Between the turning spindle of an antenna tracker and its tilt servo stands a short block that also guides the wires. Origin: pan axis on the spindle's seat; x toward the servo's back, z up; mm.

- Spindle: spigot 8.028 to 8.037 diameter, 9 long, the joint's only hold. On its end lies a sleeve's flare, 7.5 across and 0.3 thick, with a 5 mm bore. A 2 mm pin stands 3.5 up at x = 5.7.
- Two servo plates, 4 thick, lie against the sides at y = ±9.25. Each has M3 x 8 screws at x = -3.5 and 12.5, z = 16.7.
- Servo: underside at z = 21.4, back at x = 14.75.
- Six 1.2 mm wires rise from the sleeve, spread flat and leave up the servo's back. They are dropped in from above before the servo is seated.
- The fixed rim below reaches z = -1.8.
- Load: 0.98 N m about the servo's axis, 6 N of weight.
- Used outdoors, 400 a year.

The wires need an open top, so I make the neck a milled 6061 block with a room 18 x 8.8 mm sunk from above to z = 10.7. A funnel in its floor, 5.8 mm narrowing to 5, leads the wires into the sleeve, and a notch through the back wall above z = 17.3 lets them out toward the servo.

The spigot's bore is 8 H7 and 9.4 deep. The extra 0.4 holds the sleeve's flare, under 1.3 mm of metal.

The servo's 0.98 N m acts on screws 16 mm apart on two sides, about 31 N each. An 8 mm screw enters by 4 and stops 0.85 short of the wire room.

The block is 23 mm long and 19.9 high, which leaves 1.5 under the servo. Pockets 4 mm deep lighten both sides, rising between the screws; they leave 1.25 mm of wall beside the spigot and 0.85 mm beside the wire room. The back leans in toward the foot. Edges have 0.7 mm chamfers.

CAD program (build123d, mm):

```python
"""Neck. Here z counts from the tracker's foot: the spindle's seat, z = 0 in the brief, lies at NECK_Z = 61.3."""

import math
from build123d import *

TILT_X, TILT_Z = 4.5, 114
EDGE = 0.4  # broken edges and lead-ins
DOWEL_L = 6
PIN_FREE = 2.05
SLEEVE_BORE = 5
FLARE_ROOM = 0.4
SPIGOT_D = 8
SPIGOT_L = 9
NECK_PIN_X = 5.7
NECK_PIN_SET = 2.5
NECK_W, NECK_Z, NECK_TOP, NECK_KNEE = 18.5, 61.3, 81.2, 71.2
NECK_FRONT, NECK_BACK, NECK_HEEL, NECK_FILLET, NECK_CHAMFER = -7.5, 15.5, 10.8, 1.5, 0.7
NECK_WALL, NECK_POCKET, NECK_POCKET_R, NECK_POCKET_TOP, NECK_POCKET_NECK = 2.1, 4, 1.6, 79.6, 74.4
NECK_POCKET_FILLET, NECK_POCKET_EDGE = 1, 0.3
WIRE_ROOM_X, WIRE_ROOM_W, WIRE_ROOM_Z, WIRE_NOTCH_Z = (-3.6, 14.4), 8.8, 72, 78.6
FUNNEL_D = 5.8  # leads the wires into the sleeve
FOOT_U = 8
FOOT_V = -36
ARCH_R = 4.4
PITCH = {2: 0.4, 2.5: 0.45, 3: 0.5}
CORE = {2: 1.6, 2.5: 2.05, 3: 2.5}
NECK_TAP = 5.5
FROM_BELOW = (180, 0, 0)


def turned(*profile):
    """A solid of revolution about z through (radius, z) points."""
    return Solid.revolve(Face(Wire.make_polygon([(r, 0, z) for r, z in profile])), 360, Axis.Z)


def drilled(d, depth, lead=0.0):
    """A blind hole from z = 0 downward, with its drill point and a lead-in."""
    mouth = [(d / 2 + lead, 0), (d / 2, -lead)] if lead else [(d / 2, 0)]
    return turned((0, 0), *mouth, (d / 2, -depth), (0, -depth - 0.3 * d))


def tap_drill_depth(d, depth):
    return depth + 2 * PITCH[d]


def tapped(d, depth):
    """A blind metric thread from z = 0 downward, over its core hole."""
    core, end = CORE[d] / 2, tap_drill_depth(d, depth)
    return turned((0, 0), (d / 2, 0), (d / 2, -depth), (core, -depth), (core, -end), (0, -end - 0.6 * core))


def seat(d, depth, lead=EDGE):
    """A flat-bottomed bore from z = 0 downward, with a lead-in."""
    return turned((0, 0), (d / 2 + lead, 0), (d / 2, -lead), (d / 2, -depth), (0, -depth))


def corners_near(sketch, *spots):
    return [sketch.vertices().sort_by_distance((*spot, 0))[0] for spot in spots]


def rounded(u, v, w, h, r):
    with BuildSketch() as s:
        with Locations((u, v)):
            RectangleRounded(w, h, r)
    return s.sketch


NECK_SCREWS = [(TILT_X + s * FOOT_U, TILT_Z + FOOT_V) for s in (-1, 1)]
SPIGOT_HOLE_L = SPIGOT_L + FLARE_ROOM


def neck_outline():
    """Seen from the drive side, which is -y: (x, z)."""
    with BuildSketch() as s:
        Polygon((NECK_FRONT, NECK_Z), (NECK_HEEL, NECK_Z), (NECK_BACK, NECK_KNEE), (NECK_BACK, NECK_TOP), (NECK_FRONT, NECK_TOP), align=None)
        fillet(corners_near(s, (NECK_BACK, NECK_TOP), (NECK_FRONT, NECK_TOP), (NECK_BACK, NECK_KNEE)), NECK_FILLET)
    return s.sketch


def neck_pocket_outline():
    """Follows the neck's walls, and rises between the two screws."""
    lean = (NECK_BACK - NECK_HEEL) / (NECK_KNEE - NECK_Z)
    front, back, low = NECK_FRONT + NECK_WALL, NECK_BACK - NECK_WALL, NECK_Z + NECK_WALL
    heel = NECK_HEEL + NECK_WALL * (lean - math.hypot(1, lean))
    knee = low + (back - heel) / lean
    with BuildSketch() as s:
        Polygon((front, low), (heel, low), (back, knee), (TILT_X + ARCH_R, NECK_POCKET_NECK + 2), (TILT_X + ARCH_R - 1, NECK_POCKET_TOP),
                (TILT_X - ARCH_R + 1, NECK_POCKET_TOP), (TILT_X - ARCH_R - 1, NECK_POCKET_NECK), (front, NECK_POCKET_NECK), align=None)
        fillet(s.vertices(), NECK_POCKET_R)
    return s.sketch


def wire_room_outline(back=WIRE_ROOM_X[1]):
    return rounded((WIRE_ROOM_X[0] + back) / 2, 0, back - WIRE_ROOM_X[0], WIRE_ROOM_W, 2.1)


with BuildPart() as neck:
    extrude(Plane.XZ * neck_outline(), NECK_W / 2, both=True)
    sides = neck.faces().filter_by(Plane.XZ)
    chamfer([e for side in sides for e in side.edges()], NECK_CHAMFER)
    for s in (-1, 1):
        extrude(Plane.XZ.offset(s * NECK_W / 2) * neck_pocket_outline(), NECK_POCKET, both=True, mode=Mode.SUBTRACT)
    drive_side, *floors, idler_side = neck.faces().filter_by(Plane.XZ).sort_by(Axis.Y)
    fillet([e for floor in floors for e in floor.edges()], NECK_POCKET_FILLET)
    chamfer([e for side in (drive_side, idler_side) for e in side.inner_wires()[0].edges()], NECK_POCKET_EDGE)
    for s in (-1, 1):
        with Locations(*[(x, -s * NECK_W / 2, z) for x, z in NECK_SCREWS]):
            add(tapped(3, NECK_TAP), rotation=(s * 90, 0, 0), mode=Mode.SUBTRACT)
    extrude(Plane.XY.offset(WIRE_ROOM_Z) * wire_room_outline(), NECK_TOP - WIRE_ROOM_Z, dir=(0, 0, 1), mode=Mode.SUBTRACT)
    extrude(Plane.XY.offset(WIRE_NOTCH_Z) * wire_room_outline(NECK_BACK + 4), NECK_TOP - WIRE_NOTCH_Z, dir=(0, 0, 1), mode=Mode.SUBTRACT)
    with Locations((0, 0, NECK_Z)):
        add(seat(SPIGOT_D, SPIGOT_HOLE_L, 0.3), rotation=FROM_BELOW, mode=Mode.SUBTRACT)
    with Locations((0, 0, WIRE_ROOM_Z)):
        CounterSinkHole(SLEEVE_BORE / 2, FUNNEL_D / 2, WIRE_ROOM_Z - NECK_Z, counter_sink_angle=90)
    with Locations((NECK_PIN_X, 0, NECK_Z)):
        add(drilled(PIN_FREE, DOWEL_L - NECK_PIN_SET), rotation=FROM_BELOW, mode=Mode.SUBTRACT)

result = neck.part
```
